Two racks turn this upright shaft by 90° to work a valve. Heights are in mm from the valve's flange.

- Stem: 9 square, 12 over its corners, 10 high, arriving straight or at 45°.
- Racks: module 1.5, 20°, one each side, at height 23-47; tips 7.95 from the axis. 14.1 travel gives 90°. Each pushes with 1.1 kN.
- Housing seats: 22 diameter at the foot, up to height 14; 13 diameter at 64.6-68.7. Both need a seal, the lower one also a bearing ring.
- Bush: 15 bore, height 54.4-64.4.
- Stop cam: 6 thick, from height 48; takes 20 N m and must fit in one position only.
- A washer's top at 71.2 holds the shaft from dropping.
- Top: VDI/VDE 3845 stub to height 90, with 9 flats, 4 slot and M6.
- It can only enter from below.
- Damp rooms; 10,000 a year.

Everything but the teeth, socket and drive end is round, so it is turned from free-cutting 11SMnPb30 and nickel plated against the damp.

The racks' travel sets a 9 mm pitch radius, hence 12 teeth. A shift of +0.3 module avoids undercut, and shortened tips measure 21.3 mm, so they pass the 22 mm seat. Below them a 15 mm neck lets the hob run out. At 20 N m it sees 36 MPa of shear, even where the pilot hole leaves it hollow.

The same tooth gaps run on through the cam's seat, where the teeth are turned down to 18 mm. They drive the cam without a separate spline. One flat, 7.6 mm from the axis, gives it a single position.

The socket is two 9 mm squares set 45° apart, for both stem positions. Its 9.5 mm pilot hole goes deeper and holds the broach's chips. Grooves take the two seals, the lower bearing ring and a 12 mm circlip over the washer.

CAD program (build123d, mm):

```python
"""Pinion shaft."""

import math
from build123d import *

M6 = (6, 1, 5)
SINK = 0.2  # countersink beyond a thread's major diameter
BODY_H = 70
LOWER_SEAT, UPPER_SEAT = 22, 13  # the shaft's seals run in them
BUSH_SEAT = 17
RECESS_DEPTH = 1.3
MODULE, TEETH, SHIFT, PRESSURE = 1.5, 12, 0.3, 20
ADDENDUM = 0.8 * MODULE
PINION_PLAY = 0.05
PITCH_R = MODULE * TEETH / 2
TIP_R = PITCH_R + MODULE * SHIFT + ADDENDUM
ROOT_R = PITCH_R + MODULE * (SHIFT - 1.25)
ROOT_FILLET = 0.38 * MODULE
STOP_Z = 51
CAM_T = 6
CAM_Z = STOP_Z - CAM_T / 2
MASTER_R = 7.6
MASTER_ANGLE = 225
THRUST = (13, 18, 1.5)
RING_ROOM = 0.2
LOWER_BEARING_W, BEARING_WALL = 4, 1
JOURNAL_PLAY = 0.1
SHAFT_TOP = 90
SHAFT_FOOT = 0.8  # stays inside the base at any stack of washers and circlip
SOCKET_AF, SOCKET_D, SOCKET_DEPTH = 9, 12.2, 10.7  # eight points, for the 9 mm square of ISO 5211
SOCKET_PLAY = 0.04  # middle of H11
PILOT_D, PILOT_DEPTH = 9.5, 16  # with room for the broach's chips
LAND_PLAY = 0.4  # steel stays clear of the seats
LOWER_D, UPPER_D = LOWER_SEAT - LAND_PLAY, UPPER_SEAT - LAND_PLAY
LOWER_TOP, NECK_D, NECK_R, TEETH_Z = 11.5, 15, 1, 24  # the neck lets the hob run out
GAPS_Z = TEETH_Z - 0.7  # the tooth gaps run on through the neck's fillet, where the racks' tips pass
SPLINE_D, SPLINE_TOP = 18, CAM_Z + CAM_T - 0.2
JOURNAL_D, JOURNAL_TOP = BUSH_SEAT - 2 * BEARING_WALL - JOURNAL_PLAY, 63.6
LOWER_SEAL_Z = 2.6
UPPER_SEAL_Z = 65.7
SEAL_GROOVE, SEAL_GLAND = 2.4, 1.45  # width, and depth from the seat
LOWER_BEARING_Z = 6.1
UPPER_TOP = 69.8
COLLAR_D, COLLAR_TOP, CONE_TOP = 12, 73.9, 75.1
STUB_D, STUB_CHAMFER, PRONG_CHAMFER = 10.9, 0.8, 0.4
FLATS_AF, FLATS_L, SLOT_W, SLOT_DEPTH = 9, 10, 4, 4  # drive for a switch box, VDI/VDE 3845
DRIVE_PLAY = 0.06  # off the flats and on the slot: middle of h11, after plating
FLATS_CUT, SLOT_CUT = FLATS_AF - DRIVE_PLAY, SLOT_W + DRIVE_PLAY
STUB_THREAD, STUB_DRILL = 12, 14  # M6
SUPPORT = (12.06, 18, 1)  # DIN 988
SUPPORT_Z = BODY_H - RECESS_DEPTH + THRUST[2]
CLIP_Z = SUPPORT_Z + SUPPORT[2]
CLIP_GROOVE_D, CLIP_GROOVE_W = 11.5, 1.1  # DIN 471, 12 x 1
SHAFT_CHAMFER = 0.5


def slope(degrees):
    return math.tan(math.radians(degrees))


def corners(shape, *points):
    """The corners of a sketch that lie at these points."""
    return [shape.vertices().sort_by_distance((*p, 0))[0] for p in points]


def tapped_hole(thread, depth, drilled):
    """A countersunk, tapped hole at each current location."""
    CounterSinkHole(thread[0] / 2, thread[0] / 2 + SINK, depth, 90)
    Hole(thread[2] / 2, drilled)


def groove(root_d, outer_d, start, width):
    """A turned groove, in the current half section (radius, length)."""
    with Locations((root_d / 2, start)):
        Rectangle((outer_d - root_d) / 2 + 1, width, align=Align.MIN, mode=Mode.SUBTRACT)


BASE = Plane((0, 0, 0), x_dir=(1, 0, 0), z_dir=(0, 0, -1))


def tooth_gaps():
    """The gaps between the pinion's involute teeth; one tooth is centred on +x."""
    base = PITCH_R * math.cos(math.radians(PRESSURE))
    thick = MODULE * (math.pi / 2 + 2 * SHIFT * slope(PRESSURE)) - PINION_PLAY

    def flank(r):
        roll = math.acos(min(base / r, 1))
        half = thick / (2 * PITCH_R) + slope(PRESSURE) - math.radians(PRESSURE) - math.tan(roll) + roll
        return r * math.cos(half), r * math.sin(half)

    points = [flank(base + (TIP_R + 0.1 - base) * (k / 6) ** 2) for k in range(7)]
    foot = flank(ROOT_R - 0.5)
    with BuildSketch() as tooth:
        with BuildLine():
            Line(foot, points[0])
            Spline(*points)
            mirror(about=Plane.XZ)
            for x, y in (foot, points[-1]):
                Line((x, y), (x, -y))
        make_face()
    with BuildSketch() as pinion:
        Circle(ROOT_R)
        with PolarLocations(0, TEETH):
            add(tooth.sketch)
        fillet([v for v in pinion.vertices() if math.hypot(v.X, v.Y) < ROOT_R + 0.01], ROOT_FILLET)
    with BuildSketch() as gaps:
        Circle(TIP_R + 0.05)
        add(pinion.sketch, mode=Mode.SUBTRACT)
    return gaps.sketch


def socket_section():
    """Two squares, 45 degrees apart, with their corners taken off."""
    with BuildSketch() as star:
        for turn in (0, 45):
            Rectangle(SOCKET_AF + SOCKET_PLAY, SOCKET_AF + SOCKET_PLAY, rotation=turn)
        RegularPolygon(SOCKET_D / 2, 8, major_radius=False, rotation=22.5, mode=Mode.INTERSECT)
    return star.sketch


SHAFT_OUTLINE = [
    (LOWER_D / 2 - SHAFT_CHAMFER, SHAFT_FOOT), (LOWER_D / 2, SHAFT_FOOT + SHAFT_CHAMFER),
    (LOWER_D / 2, LOWER_TOP - SHAFT_CHAMFER), (LOWER_D / 2 - SHAFT_CHAMFER, LOWER_TOP),
    (NECK_D / 2, LOWER_TOP), (NECK_D / 2, TEETH_Z), (TIP_R, TEETH_Z), (TIP_R, CAM_Z),
    (SPLINE_D / 2, CAM_Z), (SPLINE_D / 2, SPLINE_TOP - SHAFT_CHAMFER), (SPLINE_D / 2 - SHAFT_CHAMFER, SPLINE_TOP),
    (JOURNAL_D / 2, SPLINE_TOP), (JOURNAL_D / 2, JOURNAL_TOP), (UPPER_D / 2, JOURNAL_TOP + (JOURNAL_D - UPPER_D) / 2),
    (UPPER_D / 2, UPPER_TOP - (UPPER_D - COLLAR_D)), (COLLAR_D / 2, UPPER_TOP),
    (COLLAR_D / 2, COLLAR_TOP), (STUB_D / 2, CONE_TOP), (STUB_D / 2, SHAFT_TOP - STUB_CHAMFER), (STUB_D / 2 - STUB_CHAMFER, SHAFT_TOP)]
SHAFT_GROOVES = {
    "lower seal": (LOWER_SEAT - 2 * SEAL_GLAND, LOWER_D, LOWER_SEAL_Z, SEAL_GROOVE),
    "lower bearing": (LOWER_SEAT - 2 * BEARING_WALL, LOWER_D, LOWER_BEARING_Z, LOWER_BEARING_W + RING_ROOM),
    "upper seal": (UPPER_SEAT - 2 * SEAL_GLAND, UPPER_D, UPPER_SEAL_Z, SEAL_GROOVE),
    "circlip": (CLIP_GROOVE_D, COLLAR_D, CLIP_Z, CLIP_GROOVE_W)}

with BuildPart() as shaft:
    with BuildSketch(Plane.XZ) as half:
        Polygon((0, SHAFT_FOOT), *SHAFT_OUTLINE, (0, SHAFT_TOP), align=None)
        fillet(corners(half, (NECK_D / 2, LOWER_TOP), (NECK_D / 2, TEETH_Z)), NECK_R)
        for sizes in SHAFT_GROOVES.values():
            groove(*sizes)
    revolve(axis=Axis.Z)
    # Tooth gaps run through the pinion and the cam's seat
    extrude(Plane.XY.offset(GAPS_Z) * tooth_gaps(), SPLINE_TOP - GAPS_Z, dir=(0, 0, 1), mode=Mode.SUBTRACT)
    # Timing flat for the cam
    with BuildSketch(Plane.XY.offset(CAM_Z)):
        with PolarLocations(MASTER_R, 1, MASTER_ANGLE):
            Rectangle(TIP_R, SPLINE_D, align=(Align.MIN, Align.CENTER))
    extrude(amount=CAM_T, mode=Mode.SUBTRACT)
    # Socket for the valve's stem
    with Locations(BASE.offset(-SHAFT_FOOT)):
        CounterSinkHole(PILOT_D / 2, SOCKET_D / 2 + SINK, PILOT_DEPTH, 120)
    extrude(Plane.XY.offset(SHAFT_FOOT) * socket_section(), SOCKET_DEPTH, dir=(0, 0, 1), mode=Mode.SUBTRACT)
    # Accessory drive
    with Locations((0, 0, SHAFT_TOP)):
        tapped_hole(M6, STUB_THREAD, STUB_DRILL)
    with BuildSketch(Plane.XZ.shift_origin((0, 0, SHAFT_TOP))) as waste:
        Rectangle(COLLAR_D, 2 * FLATS_L)
        Rectangle(FLATS_CUT, FLATS_L, align=(Align.CENTER, Align.MAX), mode=Mode.SUBTRACT)
        Rectangle(SLOT_CUT, SLOT_DEPTH, align=(Align.CENTER, Align.MAX))
        chamfer(corners(waste, *[(side * w / 2, 0) for w in (FLATS_CUT, SLOT_CUT) for side in (-1, 1)]), PRONG_CHAMFER)
    extrude(amount=COLLAR_D / 2, both=True, mode=Mode.SUBTRACT)

result = shaft.part
```
